Two rear legs of a landing drone meet under its belly. Your part holds both and passes their load into the pod.

All positions are x from the centre plane, y aft from the wing's leading edge, z up from the ground:
- Legs: round rods, 10 in diameter. Their inner ends are at x ±8, y 132, z 213. Each runs aft, 23° outward and 35° down, to a foot 349 away.
- Belly: z 223 at y 110, rising to 238 at y 160. Use the shared surface. A stiff frame stands behind the skin at y 160 to 164.
- Fixing points: four M4 threads at x ±9, y 105 and 118, from z 236 to 244. Flat seats around them face down at z 233, inside the pod, reached through 9.5 mm holes in the skin.
- The screws are 30 long, with 0.8 mm washers under their heads, and are tightened to 0.6 N·m.

A hard landing puts 135 N upward on each foot. It works outdoors from −10 to 40 °C. Quantity: 40 a year.

Two sockets at compound angles under a curved belly leave little for a mill to hold. Powder-printed PA12 makes them in one piece.

Each socket is 18 mm across and 55 deep, with a 10.3 mm bore for a bonded rod. Across the rod, a foot's load is 135 × cos 35° = 111 N, which gives about 35 N·m at the socket. Spread over its depth, the peak pressure is 6 × 35,000/(10 × 55²), about 7 MPa.

That moment tries to lift the rear of the pad into the belly. The body therefore forks into two heels that end at y 164, right under the stiff frame. A 6 mm gusset ties each socket to its heel.

Four pillars, 9 mm across, pass the skin and stand on the flat seats at z 233, so the screws do not crush the shell. For that, they must seat before the top touches the belly. Powder printing scatters by about ±0.3 mm, and the seats in the pod may be off by as much again. With only 0.05 mm free, the top could meet the shell 0.55 mm too soon, or the heels could stand off. The top therefore follows the belly with 0.7 mm free, which leaves between 0.1 and 1.3 mm.

Epoxy paste fills that gap at the heels. Sand the heels, wax the belly over them, spread the paste 1.5 mm thick and tighten the screws while it is wet. The pillars seat, and the paste sets to the shape of the skin, so the heels bear under the frame. Let it harden before the drone stands on its legs. The wax lets the pad come off again.

The part in FreeCAD (millimetres):

```python
"""Rear leg pad."""

import math
import FreeCAD as App
import Part
from FreeCAD import Vector

SIDES = (1, -1)
BED = 0.7  # free over the pad's top, for the scatter of the pad and of its seats; epoxy paste fills it at the heels
THICK_PLY = 4
PLAY = 0.3
POD = [(-395, 1.5, 283.5, 286.5, 285, 2, 2), (-385, 13, 276, 295, 285, 2.3, 2.1), (-365, 30.5, 263, 311, 286, 2.9, 2.3), (-345, 44.5, 252, 325, 288, 3.4, 2.5),
       (-324, 55.5, 243, 337, 290, 3.8, 2.7), (-303, 62.5, 236, 346, 292, 4, 2.9), (-260, 70, 228, 360, 296, 3.8, 3.1), (-190, 73, 222, 373, 299, 3.5, 3.2),
       (-100, 75, 221, 382, 301, 3.4, 3.2), (-10, 75.5, 221, 388, 303, 3.4, 3.2), (50, 71, 221, 399, 306, 3.6, 3.2), (110, 65, 223, 403, 312, 3.7, 3.2),
       (160, 56, 238, 403, 323, 3.7, 3.1), (222, 45, 283, 398, 344, 3.6, 2.8), (262, 36, 314, 385, 356, 3, 2.3), (285, 31.5, 327, 375, 358, 2.5, 2.1), (310, 28, 335, 368, 359, 2.3, 2)]
POD_RINGS, POD_DRAFT = 64, 2
FRAMES = dict(nose=-300, hatch=-4, main=94, leg=160, rear=230)  # front faces
FLOOR_Z = 246
LEG_TOP = 218
LEG_T = 4
STRUT_D, STRUT_L, STRUT_ROOT, STRUT_SPLAY, BALL_D, BALL_BORE = 10, 352, (8, 132, 213), 23, 26, 16  # the rear legs are round struts of glass fibre
SOCKET_D, SOCKET_L, GUSSET_T, HEEL_X, CROTCH_Y = 18, 55, 6, (12, 28), 140  # their sockets, whose heels bear under the leg frame
STRUT_SCREWS = [(s * 9, y) for y in (105, 118) for s in SIDES]
PILLAR_D = 9
PILLAR_Z = 233
LEG_WASHER = (9, 4.3, 0.8)
REAR_PAD_W = 38


def sin(a):
    return math.sin(math.radians(a))


def cos(a):
    return math.cos(math.radians(a))


def tan(a):
    return math.tan(math.radians(a))


def pod_row(y):
    """The row at y, on curves that pass through the given rows and never overshoot them."""
    k = min(max(sum(row[0] <= y for row in POD) - 1, 0), len(POD) - 2)
    rate = lambda j, i: (POD[j + 1][i] - POD[j][i]) / (POD[j + 1][0] - POD[j][0])

    def slope(j, i):
        p, q = rate(max(j - 1, 0), i), rate(min(j, len(POD) - 2), i)
        return 2 * p * q / (p + q) if p * q > 0 else 0

    step = POD[k + 1][0] - POD[k][0]
    t = (y - POD[k][0]) / step
    return [(1 + 2 * t) * (1 - t) ** 2 * POD[k][i] + t * (1 - t) ** 2 * step * slope(k, i) + t * t * (3 - 2 * t) * POD[k + 1][i] + t * t * (t - 1) * step * slope(k + 1, i) for i in range(1, 7)]


def pod_point(y, angle):
    half, keel, crown, widest, above, below = pod_row(y)
    high, power = (crown - widest, above) if sin(angle) > 0 else (widest - keel, below)
    reach = (abs(cos(angle)) ** power + abs(sin(angle)) ** power) ** (-1 / power)
    x = half * reach * cos(angle)
    return Vector(x, y, widest + (high - abs(x) * tan(POD_DRAFT)) * reach * sin(angle))


def pod_ring(y, inset=0.0):
    """Points round the pod at y, from the crown, inset square to the skin."""
    points = []
    for angle in range(90, 450, 10):
        here, round_it = pod_point(y, angle), pod_point(y, angle + 0.5) - pod_point(y, angle - 0.5)
        out = Vector(round_it.z, 0, -round_it.x).normalize()
        flare = (pod_point(y + 2, angle) - pod_point(y - 2, angle)).dot(out) / 4
        points.append(here - out * (inset * math.hypot(1, flare)))
    return points


def ring_wire(points):
    across = Vector((points[1] - points[-1]).x / 2, 0, 0)
    curve = Part.BSplineCurve()
    curve.interpolate(Points=points + points[:1], Parameters=[float(i) for i in range(len(points) + 1)],
                      InitialTangent=across, FinalTangent=across)
    return Part.Wire([curve.toShape()])


def pod_stations():
    """Places at even steps along the skin, so that the loft runs fair."""
    ys, angles = range(POD[0][0], POD[-1][0] + 1, 3), range(-75, 90, 30)
    run = [0]
    for a, b in zip(ys, ys[1:]):
        run.append(run[-1] + sum((pod_point(b, angle) - pod_point(a, angle)).Length for angle in angles))
    stations = []
    for k in range(POD_RINGS):
        s = run[-1] * k / POD_RINGS
        i = sum(d <= s for d in run) - 1
        stations.append(ys[i] + 3 * (s - run[i]) / (run[i + 1] - run[i]))
    return stations + [ys[-1]]


def pod_body(inset=0.0):
    """The pod, inset."""
    return Part.makeLoft([ring_wire(pod_ring(y, inset)) for y in pod_stations()], True, False, False, 8)


def deck(corners, z):
    """The outline of a flat deck at z from the corners of its left half."""
    points = [Vector(x, y, z) for x, y in corners] + [Vector(-x, y, z) for x, y in corners[::-1]]
    return Part.Face(Part.makePolygon(points + points[:1]))


HEEL_Y = (FRAMES["main"] + THICK_PLY + 0.1, FRAMES["leg"] + THICK_PLY)
LEG_UNDER = LEG_TOP - LEG_T
STRUT_REACH = STRUT_L - BALL_BORE + BALL_D / 2
STRUT_SLOPE = math.degrees(math.asin((STRUT_ROOT[2] - BALL_D / 2) / STRUT_REACH))
STRUT_PLANES = [App.Placement(Vector(s * STRUT_ROOT[0], *STRUT_ROOT[1:]), App.Rotation(Vector(0, 0, 1), -s * STRUT_SPLAY)) for s in SIDES]
STRUTS = [plane * App.Placement(Vector(), App.Rotation(Vector(1, 0, 0), -90 - STRUT_SLOPE)) for plane in STRUT_PLANES]


def leg_pad(blank, holes, seat):
    """A seat for the legs under the round belly. Its pillars pass the skin, so that the screws clamp on flat seats inside the pod"""
    pad = blank.cut(pod_body(-BED))
    places = [Vector(x, y, seat) for x, y in holes]
    pad = pad.multiFuse([Part.makeCylinder(PILLAR_D / 2, PILLAR_Z - seat, p) for p in places]).removeSplitter()
    for p in places:
        pad = pad.cut(Part.makeCylinder(2.25, PILLAR_Z - seat, p))
    return pad


seat, half, r, bore = LEG_UNDER + LEG_WASHER[2], REAR_PAD_W / 2, SOCKET_D / 2, (STRUT_D + PLAY) / 2
mouth, top = Vector(0, cos(STRUT_SLOPE), -sin(STRUT_SLOPE)) * SOCKET_L, Vector(0, sin(STRUT_SLOPE), cos(STRUT_SLOPE)) * (r - 1)

block = deck([(half, HEEL_Y[0]), (half, STRUT_ROOT[1] - r), (HEEL_X[1], HEEL_Y[1]), (HEEL_X[0], HEEL_Y[1]), (1, CROTCH_Y)], seat)
block = block.extrude(Vector(0, 0, FLOOR_Z - seat))

corners = [Vector(), mouth, mouth + top, Vector(0, HEEL_Y[1] - STRUT_ROOT[1], 2 * r), Vector(0, 0, 2 * r), Vector()]
gusset = Part.Face(Part.makePolygon([c - Vector(GUSSET_T / 2, 0, 0) for c in corners])).extrude(Vector(GUSSET_T, 0, 0))

socket = Part.makeCylinder(r, SOCKET_L - 1).multiFuse([
    Part.makeCone(r - 4, r, 4, Vector(0, 0, -4)),
    Part.makeCone(r, r - 1, 1, Vector(0, 0, SOCKET_L - 1)),
])
strut_hole = Part.makeCylinder(bore, SOCKET_L - 0.8).fuse(Part.makeCone(bore, bore + 0.8, 0.8, Vector(0, 0, SOCKET_L - 0.8)))

fork = block.multiFuse([gusset.transformed(plane.toMatrix()) for plane in STRUT_PLANES]).removeSplitter()
fork = fork.multiFuse([socket.transformed(strut.toMatrix()) for strut in STRUTS]).removeSplitter()
for strut in STRUTS:
    fork = fork.cut(strut_hole.transformed(strut.toMatrix()))

result = leg_pad(fork, STRUT_SCREWS, seat)
Part.show(result)
```
